Two parallel side members carry the jaws of a robot's sheet gripper. Positions are from the member's middle.

- Cross members of 30 x 30 mm butt against its inner face at ±170, each with an M8 thread in its end. The joint must be made from outside, with no head standing out.
- On the underside sit two guide rails, each 120 long and centred at ±300, held by M3 screws. Each puts up to 125 N on the member.
- A cord retractor with two M5 screws needs the inner face from 548 to 648.
- Clips and a post go on the top; their places are settled at assembly.
- Bought end caps, 2 mm thick, bring the length to 1,300.
- Keep it light: the arm has no payload to spare.

600 a year.

With this many fittings, some of them placed only at assembly, I want a slot along every face instead of rows of threads. A 30 × 30 extruded profile in 6063-T6 with 8 mm slots gives that, and its hollow core and corners save weight. It is sawn to 1,296, which leaves 2 mm for the cap at each end.

The load is small: 125 N at a rail, 130 mm outside the cross member, bends the bar with 16 N m.

The only machining is at ±170. There a 9 mm hole goes right through for the M8, and a 14.5 counterbore, 9 deep, opens the slot down to its floor. The button head, 14 across, then bears on the core and not on the thin lips, and it sits below the face.

The bar is the same about its middle, so one piece serves both sides.

The part in build123d (millimetres):

```python
"""Long bar."""

from typing import NamedTuple
from build123d import *

LEAD_IN = 0.6  # chamfer at seats, spigots and shaft ends
PITCH = {3: 0.5, 4: 0.7, 5: 0.8, 6: 1, 8: 1.25, 10: 1.5, 12: 1.75, 16: 2}
CLEARANCE = {3: 3.4, 4: 4.5, 5: 5.5, 6: 6.6, 8: 9, 10: 11, 12: 13.5, 16: 18}
BUTTON_HEAD = {4: (7.6, 2.5), 5: (9.5, 3), 8: (14, 5)}  # ISO 7380: head, key
BAR_LENGTH = 1300
CROSS_X = 170
PROFILE = 30
SLOT_WIDE, SLOT_LIP, SLOT_ROOM, SLOT_DEEP, PROFILE_CORE, PROFILE_CELL = 8.2, 2.2, 16.5, 9, 6.8, 4.6  # 30 x 30 profile, slot 8, with hollow corners
END_CAP = 2
X, Y, Z = Vector(1, 0, 0), Vector(0, 1, 0), Vector(0, 0, 1)


def facing(at, normal):
    """A place on a face: z is the face's normal, and on an upright face y points up."""
    return Location(Plane(at, x_dir=X if abs(normal.Z) > 0.999 else Z.cross(normal), z_dir=normal))


def corners(wide, high):
    return [(-wide / 2, -high / 2), (wide / 2, -high / 2), (wide / 2, high / 2), (-wide / 2, high / 2)]


def side(x):
    return Plane.YZ.offset(x)


class Holes(NamedTuple):
    """Like holes, each going in against the z of its place.

    kind: drill (through), blind, tap, tap through, ream (blind), bore (flat floor) or seat (a bore that fits, with a lead-in)."""

    at: list
    d: float
    depth: float
    kind: str = "drill"
    pitch: float = 0

    @property
    def lead(self):
        return self.pitch or PITCH[self.d]

    @property
    def drill(self):
        return round(self.d - self.lead + 0.01, 1) if self.kind.startswith("tap") else round(self.d - 0.2, 1) if self.kind == "ream" else self.d

    @property
    def drilled(self):
        """How deep the drill's full diameter goes."""
        return self.depth + (2 * self.lead if self.kind == "tap" else 0.5 * (self.kind == "ream"))


def hole_shape(holes):
    r, depth = holes.d / 2, holes.depth
    outline = [(0, 0), (r, 0), (r, -depth), (0, -depth)]
    if holes.kind == "seat":
        outline[1:2] = [(r + LEAD_IN, 0), (r, -LEAD_IN)]
    if holes.kind in ("tap", "ream", "blind"):
        core = holes.drill / 2
        outline[3:] = [(core, -depth), (core, -holes.drilled)] * (core < r) + [(0, -holes.drilled - 0.6 * core)]
    return Solid.revolve(Face(Wire.make_polygon([(x, 0, z) for x, z in outline])), 360, Axis.Z)


def drill(*groups):
    """Takes the holes out of the part that is being built."""
    for holes in groups:
        with Locations(holes.at):
            add(hole_shape(holes), mode=Mode.SUBTRACT)


def profile_outline():
    """The corners of the 30 x 30 profile, round its four slots."""
    half, lip, floor = PROFILE / 2, PROFILE / 2 - SLOT_LIP, PROFILE / 2 - SLOT_DEEP
    slot = [(half, SLOT_WIDE / 2), (lip, SLOT_WIDE / 2), (lip, SLOT_ROOM / 2), (floor + 4, SLOT_ROOM / 2), (floor, SLOT_ROOM / 2 - 4)]
    quarter = [(half - 1, -half), (half, 1 - half), *[(u, -v) for u, v in slot], *slot[::-1]]
    return [tuple(Vector(p).rotate(Axis.Z, 90 * k))[:2] for k in range(4) for p in quarter]


def profile_cells():
    """The corners of the cell in each of the profile's corners."""
    pitch = (PROFILE + SLOT_ROOM) / 2
    return [[(x + u, y + v) for u, v in corners(PROFILE_CELL, PROFILE_CELL)] for x, y in corners(pitch, pitch)]


def frame_bar(length, *holes):
    with BuildPart() as bar:
        with BuildSketch(side(-length / 2)):
            Polygon(*profile_outline(), align=None)
            Circle(PROFILE_CORE / 2, mode=Mode.SUBTRACT)
            for cell in profile_cells():
                Polygon(*cell, align=None, mode=Mode.SUBTRACT)
        extrude(amount=length)
        drill(*holes)
    return bar.part


SAWN_LENGTH = BAR_LENGTH - 2 * END_CAP
BAR_SCREW_SEATS = [facing((x, PROFILE / 2, 0), Y) for x in (-CROSS_X, CROSS_X)]
LONG_BAR_HOLES = [Holes(BAR_SCREW_SEATS, BUTTON_HEAD[8][0] + 0.5, SLOT_DEEP, "bore"), Holes(BAR_SCREW_SEATS, CLEARANCE[8], PROFILE)]  # the heads bear on the core

result = frame_bar(SAWN_LENGTH, *LONG_BAR_HOLES)
```
